- Holds the fixed ring of a strain wave gear in a robot joint and strains measurably with its torque: 178 N m rated, 400 N m peak. Side loads bypass it.
- Datum: the housing's rear face; rearward positive, angles about the axis.
- Front: a Ø91.6 centring ring stands 1.7 mm out. Eight M5 screws arrive on Ø100, at 22.5° and every 45°. The housing's bore is Ø111.
- Rear: the gear ring's face lies at 24 mm, with a Ø84.99 pilot 1.5 mm long. Eight M5 screws on Ø100, at 0° and every 45°, must enter from the front; each clamps with at least 7.9 kN.
- A hardened Ø6 dowel stands 4.5 mm out of the gear ring on Ø100, at 22.5°; its place scatters by ±0.12 mm.
- A Ø84.96 sleeve runs through and is bonded at the rear only.
- Bonded shear gauges need lands 5 mm wide; their leads leave rearward at 157.5°.
- 600 a year.

Torque must strain one short zone and leave both clamped faces stiff. So two thick rings are joined by eight spokes, 2.5 mm thick and 16 mm wide at the waist. At peak each takes 400 / (8 × 0.044) = 1,136 N, a mean shear of 28 MPa; the flanks should see about 105 MPa, still to be tested. Round flanks and R1.5 roots keep that peak low, and the gauges have ample width.

7075-T6 gives high strength with low stiffness, hence more signal. The piece is turned with both pilots in one chucking, then the flanks are reamed and the windows slit from the bore.

Ø9 holes in the front ring let the rear screws through. Friction holds 8 × 7,900 × 0.15 × 0.05 = 474 N m. The dowel is only a backup, in a radial slot with 0.3 mm of room each way, so the pilot alone centres the gear. The Ø85.6 bore keeps the spokes off the sleeve.

The model, in CadQuery:

```python
"""Torque sensor 32. Two rings joined by eight spokes: it holds the circular spline, and the arm's own side loads go through the main bearing.
At peak torque the spokes' flanks should bear about 105 MPa, still to be tested, against a fatigue strength of 160.
Z runs rearward from the main bearing's seat, so the housing's rear face, the brief's datum, lies at z = 7."""

import math
import cadquery as cq

PILOT = 2  # depth of a centring recess
SLIP = 0.04
GEAR_FIT = 0.01  # play of each of the four pilots between flexspline and circular spline, which so stand 0.02 off centre at most
SENSOR_PLAY = 0.3  # of torque sensor and centring ring in the housing, which has no part in centring the gear
LEAD_IN = 0.3
CLEAR = 5.5
HEAD = 8.5
DOWEL_FLOAT = 0.3  # of a dowel along its slot, each way
HALF_STEP = 22.5  # between two interleaved rings of eight
HUB = 3  # the output shaft's flange, between main bearing and flexspline
CENTRING_WALL = 1.8
SPOKE_LENGTH, SPOKE_THICK, SPOKE_FILLET = 6, 2.5, 1.5
FLANK_D, SLIT, SLIT_CUTTER = 5, 2, 20  # a reamed hole forms each flank of a spoke; a slit joins the two holes of a window
GAUGE_AT = 157.5
GAUGE_D = 4

screw = 5
bearing_d = 112
bearing_circle = 100
inner_ring = 84
flange = 7
sensor_front = 11
spoke = 16  # width at its waist
spline_d = 110
spline_circle = 100
spline_dowel = (6, 4.5)  # diameter, how far it stands in the torque sensor
cup = (82, 28)  # diameter, length to the circular spline
support_circle = 101

spline_z = HUB + cup[1]
spokes_z = flange + sensor_front
rear = spokes_z + SPOKE_LENGTH
middle = spokes_z + SPOKE_LENGTH / 2
pilot_d = cup[0] + 3
centring_d = inner_ring + 4 + 2 * CENTRING_WALL
sensor_bore = min(inner_ring + 3, bearing_circle - 3 * screw + 0.6)
sensor_d = bearing_d - 1


def polar(radius, degrees):
    return radius * math.cos(math.radians(degrees)), radius * math.sin(math.radians(degrees))


def holes(z, circle, d, depth, count=8, first=0):
    """Like holes on a circle, from z rearward."""
    return cq.Workplane("XY", origin=(0, 0, z)).polarArray(circle / 2, first, 360, count).circle(d / 2).extrude(depth)


# The half section, with a lead-in on each square outside corner
front_r = (sensor_d - SENSOR_PLAY) / 2
waist_r = sensor_bore / 2 + SPOKE_THICK
rear_r = spline_d / 2
pilot_r = pilot_d / 2
bore_r = sensor_bore / 2
centring_r = (centring_d + GEAR_FIT) / 2

part = (
    cq.Workplane("XZ")
    .polyline([
        (front_r - LEAD_IN, flange),
        (front_r, flange + LEAD_IN),
        (front_r, spokes_z - LEAD_IN),
        (front_r - LEAD_IN, spokes_z),
        (waist_r, spokes_z),
        (waist_r, rear),
        (rear_r - LEAD_IN, rear),
        (rear_r, rear + LEAD_IN),
        (rear_r, spline_z - LEAD_IN),
        (rear_r - LEAD_IN, spline_z),
        (pilot_r + LEAD_IN, spline_z),
        (pilot_r, spline_z - LEAD_IN),
        (pilot_r, rear),
        (bore_r, rear),
        (bore_r, flange + PILOT + LEAD_IN),
        (bore_r + LEAD_IN, flange + PILOT),
        (centring_r, flange + PILOT),
        (centring_r, flange + LEAD_IN),
        (centring_r + LEAD_IN, flange),
    ])
    .close()
    .revolve(360, (0, 0), (0, 1))
)
part = part.edges("%CIRCLE").filter(lambda edge: abs(edge.radius() - waist_r) < 0.01).fillet(SPOKE_FILLET)

# From the middle of a window to the hole at either end
flank_angle = round(HALF_STEP - math.degrees((spoke + FLANK_D) / (sensor_bore + SPOKE_THICK)), 1)

# Where the cutter stands when its rim runs out in both holes
out, aside = polar(sensor_bore / 2 + 0.7 * SPOKE_THICK, flank_angle)
slit_circle = 2 * round(out - math.sqrt((SLIT_CUTTER / 2) ** 2 - aside**2), 1)
part = part.cut(holes(middle - SLIT / 2, slit_circle, SLIT_CUTTER, SLIT))

flank_depth = SPOKE_THICK + SPOKE_FILLET
flank = (
    cq.Workplane("YZ", origin=(sensor_bore / 2 + flank_depth, 0, middle))
    .circle(FLANK_D / 2)
    .extrude(-(flank_depth + 0.5))
)
for k in range(8):
    for side in (-1, 1):
        part = part.cut(flank.rotate((0, 0, 0), (0, 0, 1), 45 * k + side * flank_angle))

part = (
    part
    .cut(holes(flange, spline_circle, HEAD + 0.5, rear - flange))
    .cut(holes(rear, spline_circle, CLEAR, spline_z - rear))
    .cut(holes(flange, bearing_circle, screw, sensor_front, first=HALF_STEP))
    .cut(holes(rear, support_circle, GAUGE_D, spline_z - rear, count=1, first=GAUGE_AT))
)

# The pilot alone centres the circular spline. Its dowel is free along this radial slot, and keys it against the peak torque by the flanks.
dowel_d, rise = spline_dowel
slot_width = dowel_d + SLIP
dowel_slot = (
    cq.Workplane("XY", origin=(0, 0, spline_z - rise - 0.5))
    .center(*polar(spline_circle / 2, HALF_STEP))
    .slot2D(2 * DOWEL_FLOAT + slot_width, slot_width, HALF_STEP)
    .extrude(rise + 1.5)
)

result = part.cut(dowel_slot)
```
